Inside a robot's wheel hub, a motor bell drives three planet gears through a central gear. Please design that gear. Heights are from the bell's end face.

- The bell offers a 23 mm bore, 8 mm deep, to hold it.
- The planets have 43 teeth, module 1, on axes 34.5 mm from the centre, from 1 to 11. Their carrier starts at 14.
- A fixed axle passes through the middle. It is 17 mm across, but from -7 down to -9.5 it widens to 20 mm.
- At assembly, the bell with its magnets slides over the stator, with an air gap of only 0.6 mm. The gear has to keep it central on the axle meanwhile.
- Torque: 5.7 Nm in steady running, 16 Nm when the brake holds.
- Grease, sealed. 240 a year.

The planets' distance fixes 26 teeth. Under the brake's 16 Nm they carry 1,230 N between them, or 410 N a planet. On the planets' 10 mm face that presses the flanks to about 755 MPa, so the teeth are case-hardened 16MnCr5. They are 12 mm long and overlap the planets by 1 mm at each side.

The bore is 17.5 mm. It clears the fixed axle, yet lets the bell stray only 0.25 mm sideways at assembly, less than half the magnets' air gap. That leaves 3 mm of steel under the tooth roots. A 1 mm chamfer in the shank's end clears the axle's cone.

The bore can't keep the bell square, though. Even with its whole 19 mm on the axle, the bell can tip by 1.5 degrees. That moves the magnets' far end, 50.5 mm below the bell's end face, by up to 1.4 mm, and they would strike the stator. So a guided press must hold the bell square until it is home.

The shank is 8 mm long and knurled to 23.08, for a press fit in the bell. It is smaller than the 23.5 mm root circle, so the hob runs out over it without touching. Only the toothed part is hardened.

CAD program (CadQuery, mm):

```python
"""Sun gear. The bell's end face lies at z = 29.5, and z runs from the bell toward the carrier."""

import math
import cadquery as cq

TIGHT = 0.04  # the knurls' interference in the bell's bore, at each side
BACKLASH = 0.06
HUB_MODULE = 1
SUN_TEETH = 26
SUN_PASS = 17
MESH_Z = (29.5, 41.5)
SUN_SHANK, SUN_Z = 23, 21.5  # the knurled shank lies under the teeth's root, so the hob runs out freely
SUN_TIP = HUB_MODULE * (SUN_TEETH + 2)
SUN_OUTSIDE = [(SUN_SHANK + 2 * TIGHT, SUN_Z, 0.5), (SUN_SHANK + 2 * TIGHT, MESH_Z[0]), (SUN_TIP, MESH_Z[0], 0.3), (SUN_TIP, MESH_Z[1], 0.3)]
SUN_INSIDE = [(SUN_PASS + 0.5, SUN_Z, 1), (SUN_PASS + 0.5, MESH_Z[1], 0.3)]


def chamfered(outside, inside):
    """The closed half section (radius, z) of a turned piece, with its chamfers drawn out."""
    corners = [(cq.Vector(p[0] / 2, p[1]), p[2] if len(p) > 2 else 0) for p in (*outside, *reversed(inside))]
    points = []
    for k, (corner, size) in enumerate(corners):
        neighbours = corners[k - 1][0], corners[(k + 1) % len(corners)][0]
        points += [corner + (other - corner).normalized() * size for other in neighbours] if size else [corner]
    return [(p.x, p.y) for p in points]


def turned(outside, inside):
    """Revolves a half section about Z."""
    return cq.Workplane("XZ").polyline(chamfered(outside, inside)).close().revolve(360, (0, 0), (0, 1))


def tooth_points(module, count, backlash, addendum=1, dedendum=1.25):
    """For each tooth of a 20 degree involute gear, the first on +X: root, three points up the flank, and the same down the other."""
    pitch, angle = module * count / 2, math.radians(20)
    base, tip, root = pitch * math.cos(angle), pitch + addendum * module, pitch - dedendum * module

    def half(r):
        roll = math.acos(min(base / r, 1))
        return (math.pi / 2 - backlash / module) / count + math.tan(angle) - angle - math.tan(roll) + roll

    start = max(base, root + 0.3 * module)
    flank = [(root, half(start) + 0.15 * module / root), *((r, half(r)) for r in (start, (start + tip) / 2, tip))]
    tooth = [*((r, -a) for r, a in flank), *reversed(flank)]
    return [[(r * math.cos(a + 2 * math.pi * k / count), r * math.sin(a + 2 * math.pi * k / count)) for r, a in tooth] for k in range(count)]


def tooth_gaps(module, count, z0, z1):
    """The tooth gaps to cut from a blank, joined by a ring outside the tips."""
    teeth = tooth_points(module, count, BACKLASH, 1.1)
    outline = cq.Workplane("XY", origin=(0, 0, z0)).circle(module * (count + 6) / 2).moveTo(*teeth[-1][7])
    for tooth in teeth:
        outline = (
            outline.lineTo(*tooth[0])
            .lineTo(*tooth[1])
            .threePointArc(tooth[2], tooth[3])
            .lineTo(*tooth[4])
            .threePointArc(tooth[5], tooth[6])
            .lineTo(*tooth[7])
        )
    return outline.close().extrude(z1 - z0)


sun = turned(SUN_OUTSIDE, SUN_INSIDE).cut(tooth_gaps(HUB_MODULE, SUN_TEETH, *MESH_Z))

result = sun
```
